- Locks the folding joint of a drone's arm by closing round two half-round tongues. It is worked by hand, often with gloves.
- Datum: arm axis, x = 0 at the joint face, outward positive.
- Together the tongues form an M46 x 3 male thread from x = 12 to 27, then a cone, 42 mm across at x = 36 and 40.3 mm at x = 42.8. They end at x = 44.
- Beyond them, the arm's barrel is 37.6 mm across from x = 46.5 to 58, then a 30 mm tube follows.
- Hinge lugs end at x = 7. The foot of the root-side tongue is 44.6 mm across up to x = 7.5, and tapers to 42 mm at x = 12.
- To unlock, the sleeve must move outward clear of the tongues and stay on the arm.
- Full thrust bends the joint with 60 N m. Rotor vibration must not loosen the sleeve.
- Mud, water, spray; 12,000 a year.

The sleeve must hold the tongues together at two places, or they would gape under load. Its thread closes them near the joint face and its cone at their tips. The cone has the tongues' own taper, and the sleeve starts at x = 9, so 2 mm remain towards the lugs for taking up wear. If the thread ran up to the mouth's bevel, none of that could be used: its crests, 42.8 mm across, would already meet the foot of the root-side tongue, which is 43 mm across there. So they are bored away to 46.4 mm from the mouth to x = 13.5. The rest clear the foot by 0.2 mm on each side even when the sleeve has moved in by 2 mm, and the bored part passes freely over the tongues' thread when the sleeve is unscrewed. This costs little hold, as the tongues' own thread is full only from x = 14.

It is moulded in PA6-GF30 on a plain core, then bored, grooved and threaded. That saves an unscrewing mould and keeps thread and cone true to each other.

The outside is 52 mm at the mouth, which leaves 2.8 mm round the bored part there. Twenty-four shallow flutes give wet gloves a grip. Under them the wall falls to 2 mm at the thread's outer end, and to 1.7 mm over the relief behind it. A 1.3 mm bevel at the mouth leads the tongues in.

The neck runs on the barrel with 0.2 mm of play on each side. A groove in it, 40 mm across and 2 mm wide, takes a 1.5 mm O-ring. The barrel squeezes this by a fifth, as a brake against vibration.

CAD program (CadQuery, mm):

```python
"""Lock sleeve. Its cone closes the tongues at their tips, and its thread's flanks close them beside the hinge.
z is the brief's x: it runs outward along the arm's axis, from the joint face."""

import math
import cadquery as cq

DRAFT = 1
TONGUE_D = 42
TONGUE_TIP_D = 40
TONGUE_END = 44
LOCK_D = 46
LOCK_TO = 27
SLEEVE_D, SLEEVE_FROM, SLEEVE_TO, SLEEVE_RELIEF, SLEEVE_NECK, SLEEVE_LEAD_IN = 52, 9, 57, 33, 38, 1.3
THREAD_FROM = 13.5  # nearer the mouth the thread's crests are bored away, to clear the tongue's foot
BRAKE_X, BRAKE_BORE, BRAKE_CORD, BRAKE_GROOVE = 51, 37, 1.5, 2  # an O-ring, squeezed by a fifth, keeps the sleeve from shaking loose


def tan(degrees):
    return math.tan(math.radians(degrees))


def turned(profile):
    """A solid of revolution from (radius, height) points."""
    return cq.Workplane("XZ").polyline(profile).close().revolve(360, (0, 0), (0, 1))


def peg(diameter, start, end, draft=DRAFT):
    """A drafted round boss or core along z, which narrows from start to end."""
    return turned([(0, start), (diameter / 2, start), (diameter / 2 - abs(end - start) * tan(draft), end), (0, end)])


def sleeve_form():
    r = SLEEVE_D / 2
    form = turned([(0, SLEEVE_FROM), (r, SLEEVE_FROM), (r - 0.6, 39), (22.6, 46), (22.2, SLEEVE_TO - 1), (21.2, SLEEVE_TO), (0, SLEEVE_TO)])
    flute = peg(4, 46, SLEEVE_FROM + 4).val()
    flutes = cq.Workplane("XY").polarArray(r + 0.7, 0, 360, 24).eachpoint(lambda loc: flute.moved(loc), True)
    return form.cut(flutes)


crest, land, neck = LOCK_D / 2, TONGUE_D / 2, SLEEVE_NECK / 2
bore = [(0, SLEEVE_FROM), (crest + 0.2 + SLEEVE_LEAD_IN, SLEEVE_FROM), (crest + 0.2, SLEEVE_FROM + SLEEVE_LEAD_IN),
        (crest + 0.2, THREAD_FROM), (crest, THREAD_FROM), (crest, LOCK_TO), (crest + 0.2, LOCK_TO),
        (crest + 0.2, SLEEVE_RELIEF), (land + 0.375, SLEEVE_RELIEF), (TONGUE_TIP_D / 2 - 0.25, TONGUE_END + 2), (neck, TONGUE_END + 3),
        (neck, SLEEVE_TO), (0, SLEEVE_TO)]
brake_groove = (
    cq.Workplane("XY")
    .workplane(offset=BRAKE_X - BRAKE_GROOVE / 2)
    .circle(BRAKE_BORE / 2 + BRAKE_CORD)
    .extrude(BRAKE_GROOVE)
)

result = sleeve_form().cut(turned(bore)).cut(brake_groove)
```
